Each wheel of a snow plow robot needs a housing that holds its shaft, so that the gear reducer inside the body carries torque only. All distances run outward from the outer face of the body's 5 mm side wall. The reducer lies against the inside of that wall, with a recess 62 mm across and 4 mm deep and four M8 threads on an 85 mm circle; the wall's opening is 63 mm. The shaft sets two 25 × 52 × 15 mm bearings between 40 and 112 mm, with a 42 mm spacer, and a 30 × 52 × 7 mm seal must lie outside them. The hub begins at 132 mm. The wheel's middle is at 168 mm and carries 334 N at rest, about 1 kN in knocks. Salt slush surrounds it; 200 are needed a year.

Both bearings must share one axis, and that axis must be the reducer's. So I turn the housing from 6061-T6 bar and bore the seats of bearings and seal, all 52 mm, in one chucking from the wheel end.

Behind the inner bearing the bore steps down to 45 mm, a 3.5 mm shoulder. A circlip groove at 112 mm holds the outer one. The seal sits at the mouth, and the housing ends at 130 mm, 2 mm short of the hub.

At the other end an 8 mm spigot crosses the wall and enters the reducer's recess by 3 mm, so the loose hole in the wall does not matter. The flange is 104 mm across and 12 mm thick. The body is 68 mm across, which leaves 2 mm beside the M8 screws' heads and 8 mm of wall round the bearings. A 1 kN knock gives 168 N m at the flange, about 7 MPa. Black anodising protects it.

The part in FreeCAD (millimetres):

```python
"""Axle housing. Its origin is the face that bears on the body's side wall; z points to the wheel. TUB_X (that wall), INBOARD_X and AXLE_END count from the robot's middle."""

import math
import FreeCAD as App
import Part
from FreeCAD import Vector

CLEAR = {3: 3.4, 4: 4.5, 5: 5.5, 6: 6.6, 8: 9, 10: 11}  # clearance holes, by thread
LEAD_IN = 0.5
TUB_X = 140
WHEEL_BEARING = (25, 52, 15)  # 6205-2RS
BORE_CLIP = (55, 2, 2.15)
SPIGOT_D, SPIGOT_L, AXLE_FLANGE_D, FLANGE_T, AXLE_BODY_D, AXLE_THROAT, AXLE_PCD = 62, 8, 104, 12, 68, 45, 85
SPIGOT_PLAY = 0.04
INBOARD_X, SPACER_L, AXLE_END = 180, 42, 270
OUTBOARD_X = INBOARD_X + WHEEL_BEARING[2] + SPACER_L
COLLAR_X = OUTBOARD_X + WHEEL_BEARING[2]


def sin(degrees):
    return math.sin(math.radians(degrees))


def cos(degrees):
    return math.cos(math.radians(degrees))


def bolt_circle(pcd, start=45, count=4):
    return [(pcd / 2 * cos(start + 360 / count * k), pcd / 2 * sin(start + 360 / count * k)) for k in range(count)]


def turned(points):
    """Revolves a section of (radius, z) about z."""
    section = [Vector(radius, 0, z) for radius, z in points]
    face = Part.Face(Part.makePolygon(section + section[:1]))
    return face.revolve(Vector(0, 0, 0), Vector(0, 0, 1), 360)


r, seat, throat, c = AXLE_BODY_D / 2, WHEEL_BEARING[1] / 2, AXLE_THROAT / 2, LEAD_IN
spigot, floor, end = (SPIGOT_D - SPIGOT_PLAY) / 2, INBOARD_X - TUB_X, AXLE_END - TUB_X
housing = turned([(throat, -SPIGOT_L), (spigot - c, -SPIGOT_L), (spigot, c - SPIGOT_L), (spigot, 0), (AXLE_FLANGE_D / 2, 0), (AXLE_FLANGE_D / 2, FLANGE_T - c),
                  (AXLE_FLANGE_D / 2 - c, FLANGE_T), (r, FLANGE_T), (r, end - 1), (r - 1, end), (seat + c, end), (seat, end - c), (seat, floor), (throat, floor)])
housing = housing.cut(Part.makeCylinder(BORE_CLIP[0] / 2, BORE_CLIP[2], Vector(0, 0, COLLAR_X - TUB_X)))
for x, y in bolt_circle(AXLE_PCD):
    housing = housing.cut(Part.makeCylinder(CLEAR[8] / 2, FLANGE_T, Vector(x, y, 0)))

result = housing
Part.show(result)
```
